Two ultrasonic rangers on a small robot look sideways across it, and one of them has to see over its camera. Design the support that holds one of them upright on the deck.

- Ranger board: 50 wide, 70 high, with its transducers centred 110 above the deck.
- The board's four M3 holes are 20 to either side of the centreline, 55.5 and 82.5 above the deck. Its back needs about 5 mm of air in front of the support.
- Deck: two M3 threads 16 to either side of the centreline, 19 behind the support's front face, screwed from above.
- Students push against it: 50 N at the top, toward the side that the ranger looks to. It must not stay bent.
- Dry indoor use, ten a year.

A 50 N push at 111 mm decides the thickness. I fold the stand from one strip of 5052, 52 wide: a foot 26 deep, an upright 112 high and a 12 mm lip that stiffens the top edge.

The weakest section is at the lower board holes, where the window and two 4.2 holes leave 23.6 mm. There 50 × 55 = 2,750 N mm gives 112 MPa in 2.5 mm sheet. In 2 mm it would be 175 MPa, above the yield of about 160, so 2.5 it is.

The board's holes are drilled 4.2 for self-clinching standoffs. These are 8 long from the sheet's far face, so the board's back has 5.5 mm of air and no loose spacers. The foot points backward to meet the deck's threads, with 3.4 holes clear of the bend.

The upright also has a 20 x 50 window with a 15 mm wide shelf folded out of it.

The part in build123d (millimetres):

```python
"""Sonar stand."""

import math
from build123d import *

SIDES = (-1, 1)


def corners(x, y, about=(0, 0)):
    return [(about[0] + i * x, about[1] + j * y) for j in SIDES for i in SIDES]


M3_CLEAR = 3.4
SHEET_CORNER = 3  # on the free ends of the lip and the foot
CLINCH_HOLE = 4.2
SONAR_HOLES = corners(20, 13.5, (0, -16))
BRACKET_W = 52
BRACKET_FOOT = 26
BRACKET_SCREWS = [(s * 16, 19) for s in SIDES]
STAND_T, STAND_H, STAND_LIP = 2.5, 112, 12
STAND_WINDOW, STAND_SHELF_W, STAND_SHELF_Z = (20, 50), 15, 48
STAND_SILL = STAND_SHELF_Z - 3 * STAND_T  # one thickness under the shelf's bend
HIGH_SONAR_Z = 85


def folded(points, t):
    """The section of a folded strip: its outer face runs through the points, turning left, with an inner radius of one thickness."""
    with BuildSketch() as section:
        with BuildLine():
            FilletPolyline(*points, radius=2 * t)
            offset(amount=t, side=Side.LEFT, closed=False, mode=Mode.ADD)
            ends = [Vector(*points[0]), Vector(*points[-1])]
            ways = [(Vector(*points[1]) - ends[0]).normalized(), (ends[1] - Vector(*points[-2])).normalized()]
            for end, way in zip(ends, ways):
                Line(end, end + Vector(-way.Y, way.X) * t)
        make_face()
    return section.sketch


def free_corners(part, t, ends):
    """The edges across a sheet's thickness at its free ends, which a test on their middle picks out."""
    return part.edges().filter_by(GeomType.LINE).filter_by(lambda e: abs(e.length - t) < 0.01 and ends(e.center()))


STAND_POSTS = [(x, HIGH_SONAR_Z + y) for x, y in SONAR_HOLES]


def sonar_support(points, t, posts):
    with BuildPart() as support:
        with BuildSketch(Plane.YZ):
            add(folded(points, t))
        extrude(amount=BRACKET_W / 2, both=True)
        fillet(free_corners(support, t, lambda at: any(math.dist((at.Y, at.Z), p) < t for p in (points[0], points[-1]))), SHEET_CORNER)
        with Locations(Plane.XZ), Locations(*posts):
            Hole(CLINCH_HOLE / 2, t)
        with Locations(*BRACKET_SCREWS):
            Hole(M3_CLEAR / 2, t)
    return support.part


with BuildPart() as stand:
    add(sonar_support([(STAND_LIP, STAND_H), (0, STAND_H), (0, 0), (BRACKET_FOOT, 0)], STAND_T, STAND_POSTS))
    with BuildSketch(Plane.XZ):
        with Locations((0, STAND_SILL)):
            Rectangle(*STAND_WINDOW, align=(Align.CENTER, Align.MIN))
    extrude(amount=-STAND_T, mode=Mode.SUBTRACT)
    with BuildSketch(Plane.YZ):  # a shelf folded out of the window
        add(folded([(STAND_LIP, STAND_SHELF_Z), (0, STAND_SHELF_Z), (0, STAND_SILL)], STAND_T))
    extrude(amount=STAND_SHELF_W / 2, both=True)

result = stand.part
```
